- Passes torque from a turning sleeve to a 50 mm boring bar that slides through it during the cut.
- Sleeve: 77 mm long, with a keyway 14 mm wide and 3.8 mm deep along its whole bore. A 6 mm pin crosses the keyway radially, 14.5 mm from one end, and must hold the key in place.
- Bar: groove 14 mm wide and 5.5 mm deep, far longer than the sleeve.
- The keyway's inner corners have a 0.5 mm radius.
- Peak torque 244 Nm, both ways. Greased, but some fine swarf gets in.
- It must come out for replacement without dismantling the sleeve.
- 300 a year.

The key is fixed in the sleeve and slides in the bar, so wear matters more than strength. It is 42CrMo4, milled, hardened and ground to 13.96 mm wide, which leaves 0.04 mm in the 14 mm grooves. The height is 9 mm: 3.8 mm in the sleeve and 5.2 mm in the bar, clear of the groove's floor.

At 70 mm long it nearly fills the sleeve. Its round ends leave 56 mm of straight flank. The peak force is 244 / 0.025 = 9.8 kN, so the sleeve side sees 9,800 / (56 × 3.2) = 55 MPa, which is low for hardened steel.

The chamfers are 0.6 mm, which clears the keyway's 0.5 mm corner radius. Chamfers of 0.4 mm do not: with its back on the keyway's floor, such a key meets the radius 0.01 mm before its flank seats, and bears on an edge. A 5.99 mm hole, 11 mm from one end, grips the 6 mm pin. With the bar out and the pin's lock screw undone, key and pin move together into the empty bore and come out endways.

CAD program (build123d, mm):

```python
"""Bar key. It lies along X with its back, the side on the keyway's floor, on Z = 0; X = 0 is the middle of key and sleeve"""

import math
from build123d import *

DOWEL_FIT = 0.01
SLIP = 0.02
EDGE = 0.5
BAR_KEY = (14, 9, 70, 5.2, 3.8)
KEY_EDGE = 0.6  # clears the keyway's 0.5 corner radius
SLEEVE_LENGTH = 77
KEY_PIN_D = 6
KEY_PIN_AT = 14.5
ON_BASE = (Align.CENTER, Align.CENTER, Align.MIN)


def bore(centres, d, start, end, lead_in=False, on=Plane.XY, edge=EDGE):
    """Holes square to a plane, from one station to another, with a chamfer at the mouth if wanted."""
    way = on.z_dir * math.copysign(1, end - start)
    with Locations([Plane(on.from_local_coords((*centre, start)), x_dir=on.x_dir, z_dir=way) for centre in centres]):
        Cylinder(d / 2, abs(end - start), align=ON_BASE, mode=Mode.SUBTRACT)
        if lead_in:
            Cone(d / 2 + edge, d / 2, edge, align=ON_BASE, mode=Mode.SUBTRACT)


def prism(outline, start, end, mode=Mode.ADD):
    extrude(outline.moved(Pos(0, 0, start)), end - start, dir=(0, 0, 1), mode=mode)


def bar_key_outline(stock=0):
    with BuildSketch() as outline:
        SlotOverall(BAR_KEY[2], BAR_KEY[0] - 2 * SLIP + 2 * stock)
    return outline.sketch


with BuildPart() as key:
    prism(bar_key_outline(), 0, BAR_KEY[1])
    chamfer(key.edges().filter_by(Plane.XY), KEY_EDGE)
    bore([(KEY_PIN_AT - SLEEVE_LENGTH / 2, 0)], KEY_PIN_D - DOWEL_FIT, 0, BAR_KEY[1])

result = key.part
```
